In a 32 mm bore this part turns air at up to 10 bar into 804 N on a 16 mm rod, and takes 3.1 kN at the end stops. From its rod-side face as datum, the rod's flat end sits centred 1 mm deep over a 7 x 1.5 O-ring, and a double-acting seal (32 x 26, 2 wide) runs on the rim; on the other side it carries a ring magnet 29 x 22 x 2.8 and a 2.8 mm wear ring round that, both shut in by a disc with a 13.94 mm pilot, 1.5 long. One M6 screw along the axis, tightened to 5 N m, clamps disc and piston to the rod; 1,000 sets are built a year.

The stack must be short and clamp hard, although a magnet is brittle and a wear ring soft. So a 3 mm hub passes through the magnet and touches the disc. The rings are 2.8 thick and keep 0.2 mm of freedom, and the screw's force runs through metal only.

The rim is 5 mm thick, which leaves a 1.25 mm wall on each side of the 2.5 mm seal groove. At 31.7 mm across it stays clear of the bore, and the wear ring does the guiding.

A 16 mm socket centres the rod. Under it the O-ring lies in a pocket 1.15 deep, which squeezes its 1.5 mm cord and stops air from leaking along the 6.6 mm screw hole. A 14 mm recess in the hub centres the disc.

The part is turned from 6061-T6; rim, groove and rod socket come from one chucking, so they run true to each other.

The model, in CadQuery:

```python
"""Piston. z = 0 is the rim's face on the magnet's side; the datum, the rod-side face, is at z = 5, and the hub points down."""

import cadquery as cq

ROD_D = 16
PILOT_PLAY = 0.06  # off each centring spigot
EDGE = 0.3
PISTON_D, PISTON_T = 31.7, 5
PISTON_GROOVE_D = 26
PISTON_GROOVE_W = 2.5
ROD_SOCKET_DEPTH, SCREW_HOLE_D = 1, 6.6
ROD_RING_POCKET_D = 10.6
ROD_RING_POCKET_DEPTH = 1.15
HUB_H = 3  # longer than magnet and wear ring, so that the screw clamps metal only
MAGNET_ID = 22
HOLDER_PILOT_D, HOLDER_PILOT_H, HOLDER_PILOT_ROOM = 14, 1.5, 0.3


def seat(d, depth, lead):
    """A flat-bottomed hole from the origin toward -z, with a lead-in chamfer."""
    return (
        cq.Workplane("XZ")
        .polyline([(0, 0), (0, -depth), (d / 2, -depth), (d / 2, -lead), (d / 2 + lead, 0)])
        .close()
        .revolve(360, (0, 0, 0), (0, 1, 0))
    )


def outer_groove(d, root, w, z):
    """The ring that a groove of width w, centred at z, takes from a disc of diameter d."""
    return cq.Workplane("XY", origin=(0, 0, z - w / 2)).circle(d / 2).circle(root / 2).extrude(w)


hub = MAGNET_ID - PILOT_PLAY
rod_seat = seat(ROD_D, ROD_SOCKET_DEPTH, EDGE).translate((0, 0, PISTON_T))
holder_seat = (
    seat(HOLDER_PILOT_D, HOLDER_PILOT_H + HOLDER_PILOT_ROOM, EDGE)
    .rotate((0, 0, 0), (1, 0, 0), 180)
    .translate((0, 0, -HUB_H))
)

result = (
    cq.Workplane("XY")
    .circle(PISTON_D / 2)
    .extrude(PISTON_T)
    .faces("|Z")
    .edges()
    .chamfer(EDGE)
    .cut(outer_groove(PISTON_D, PISTON_GROOVE_D, PISTON_GROOVE_W, PISTON_T / 2))
    .faces("<Z")
    .workplane(origin=(0, 0, 0))
    .circle(hub / 2)
    .extrude(HUB_H)
    .faces("<Z")
    .edges()
    .chamfer(EDGE)
    .cut(rod_seat)
    .faces(">Z")
    .workplane(origin=(0, 0, PISTON_T))
    .cboreHole(SCREW_HOLE_D, ROD_RING_POCKET_D, ROD_SOCKET_DEPTH + ROD_RING_POCKET_DEPTH)
    .cut(holder_seat)
)
```
